Ankles hook behind a padded roller on a weight bench, and this is the padding. It sits on a plastic pipe 32 mm in diameter and 178 mm long. Over it goes a 1 mm cover: a sleeve 156 mm long, centred on the pipe and cut to suit the diameter you choose, and an end piece at each end. The end pieces tuck 6 mm under the sleeve and are drawn in with nine pleats each. The finished roller may be up to 110 mm in diameter and no longer than the pipe. Each roller takes 400 N from a shin or instep. With two to a bench, 4,000 are wanted every year.

Comfort asks for thickness, so I take 98 mm outside, which makes a 100 mm roller with its cover on. That leaves 33 mm of foam all round the pipe.

The cover decides the rest. Where the end pieces tuck under the sleeve there are two layers, so the foam steps down to 96 mm beyond 72 mm from the middle, and the outside stays level over the lap. The foam is 176 mm long, 1 mm short of the pipe at each end for the cover. Its ends are rounded to 10 mm, and nine shallow grooves in each give the pleats somewhere to lie.

Steps, rounded ends and grooves would be slow to cut from block. The foam is moulded round a 32 mm core pin, which also forms the bore.

CAD program (FreeCAD, mm):

```python
"""Roller foam."""

import FreeCAD as App
import Part
from FreeCAD import Vector

CORE_TUBE = (32, 2.4)
COVER_T = 1
SEAM_LAP = 6
ROLLER_D = 100
ROLLER_L = 178
ROLLER_EDGE = 12
PLEATS = 9
PLEAT_DEEP = 2.5
ROLLER_COVER_L = ROLLER_L + 2 * (COVER_T - ROLLER_EDGE)


def centred_cylinder(length, radius):
    return Part.makeCylinder(radius, length, Vector(0, 0, -length / 2))


def roller_shape(inset):
    """The roller, pleated at its ends."""
    roller = centred_cylinder(ROLLER_COVER_L + 2 * (ROLLER_EDGE - inset), ROLLER_D / 2 - inset)
    rims = [e for e in roller.Edges if isinstance(e.Curve, Part.Circle)]
    roller = roller.makeFillet(ROLLER_EDGE - inset, rims)
    # Each pleat runs at 45 degrees across the rounded edge
    pleat = ROLLER_EDGE / 2**0.5
    origin = Vector(ROLLER_D / 2 - ROLLER_EDGE + pleat, 0, ROLLER_COVER_L / 2 + pleat)
    direction = Vector(-1, 0, 1).normalize()
    top = Part.makeCylinder(
        PLEAT_DEEP + inset,
        3 * ROLLER_EDGE,
        origin - direction * (1.5 * ROLLER_EDGE),
        direction,
    )
    for tool in (top, top.mirror(Vector(0, 0, 0), Vector(0, 0, 1))):
        for i in range(PLEATS):
            roller = roller.cut(tool.rotated(Vector(0, 0, 0), Vector(0, 0, 1), i * 360 / PLEATS))
    return roller


# The foam fills the cover. From SEAM_LAP inside each end of the sleeve outward it lies one cover thickness lower, to make room for the end piece tucked under the sleeve.
result = (
    roller_shape(2 * COVER_T)
    .fuse(centred_cylinder(ROLLER_COVER_L - 2 * SEAM_LAP, ROLLER_D / 2 - COVER_T))
    .cut(centred_cylinder(2 * ROLLER_L, CORE_TUBE[0] / 2))
    .removeSplitter()
)
Part.show(result)
```
